A bird automaton sings once per turn of its barrel and then rests. We need the cam that tells a lever when the rest has come.

It goes round the barrel, on a 48.9 mm seat 2 mm high with a shoulder above. The barrel turns anticlockwise seen from above, at 4.3 rpm or slower. The lever's pivot is 33.4 mm from the barrel's axis, with a hub of 3.5 mm radius that the cam must miss. Its nose has 0.8 mm radius, sits 13 mm from the pivot, and presses with about 0.5 N. It meets the cam 23° clockwise of the line from axis to pivot.

During the song the nose's centre must stay 29.4 mm from the axis. The silence lasts from 333° to 362° of the turn. Within it the lever must swing in by 8°, quickly, and be fully out again before the next note. 200 a year.

The nose's centre at 29.4 mm, less its 0.8 mm radius, gives a rim of 28.6 mm, which clears the lever's hub by 1.3 mm. An 8° swing on these arms needs a notch 1.8 mm deep.

The notch starts at 335° of the song and reaches its floor at 338°, so the lever drops promptly. It stays down to 352° and is back on the rim at 358°. Those last 6° make a flank of about 32°, gentle enough to push the nose out again. The hollows are rounded to 1 mm, more than the nose, so it reaches the floor.

The ring is brass, 1.5 mm thick, which fits within the seat's 2 mm. The blank is laser cut, then the notch and the 49 mm bore are milled, because their positions time the rest. At the notch 2.3 mm of ring is left. It's soldered to the barrel, which lets it be turned into phase first.

The model, in FreeCAD:

```python
"""Pause cam. A ring on the barrel's wall, soldered on with its notch at the song's silence."""

import FreeCAD as App
import Part
from FreeCAD import Vector
from math import acos, atan2, cos, degrees, radians, sin


def polar(radius, angle, about=(0, 0)):
    return (about[0] + radius * cos(radians(angle)), about[1] + radius * sin(radians(angle)))


def bearing(start, end):
    """Direction from one point to another, in degrees."""
    return degrees(atan2(end[1] - start[1], end[0] - start[0]))


def corner(a, b, opposite):
    """Angle of a triangle between its sides a and b."""
    return degrees(acos((a * a + b * b - opposite * opposite) / (2 * a * b)))


POSTS = [(0, 0), (0, -35)]
GREAT_MODULE = 0.6
WHEEL_TEETH = 96
CAM_TEETH = 32
CAM_AT = tuple((a + b) / 2 for a, b in zip(*POSTS))
BARREL_AT = polar(GREAT_MODULE * (WHEEL_TEETH + CAM_TEETH) / 2, 150, CAM_AT)
CAM_T = 1.5
CAM_FILLET = 0.5
LEVER_R = 33.4
LEVER_AT = polar(LEVER_R, 17, BARREL_AT)
NOTE_ARM = 13
PAUSE_NOSE = 0.8
PAUSE_SEAT = 49
PAUSE_R = 28.6
PAUSE_DEPTH = 1.8
PAUSE_NOTCH = (335, 338, 352, 358)
PAUSE_READ = bearing(BARREL_AT, LEVER_AT) - corner(LEVER_R, PAUSE_R + PAUSE_NOSE, NOTE_ARM)


def notched(rim, radius, thickness):
    """A cam through (radius, angle) corners, clockwise: dwells are arcs, flanks straight, and hollows rounded."""
    spans = list(zip(rim, rim[1:] + rim[:1]))
    slopes = [degrees(atan2(next_r - r, r * radians((a - b) % 360))) for (r, a), (next_r, b) in spans]
    hollows = [Vector(*polar(*rim[k]), thickness / 2) for k in range(len(rim)) if slopes[k] - slopes[k - 1] > 20]
    edges = []
    for (r, a), (next_r, b) in spans:
        start, end = Vector(*polar(r, a), 0), Vector(*polar(next_r, b), 0)
        if r == next_r:
            middle = Vector(*polar(r, a - (a - b) % 360 / 2), 0)
            edges.append(Part.Arc(start, middle, end).toShape())
        else:
            edges.append(Part.LineSegment(start, end).toShape())
    solid = Part.Face(Part.Wire(edges)).extrude(Vector(0, 0, thickness))
    return solid.makeFillet(
        radius,
        [e for e in solid.Edges if min(e.CenterOfMass.distanceToPoint(hollow) for hollow in hollows) < 0.001],
    )


low = PAUSE_R - PAUSE_DEPTH
rim = [(r, PAUSE_READ - at) for r, at in zip((PAUSE_R, low, low, PAUSE_R), PAUSE_NOTCH)]
cam = notched(rim, 2 * CAM_FILLET, CAM_T)
cam = cam.cut(Part.makeCylinder(PAUSE_SEAT / 2, CAM_T))

result = cam
Part.show(result)
```
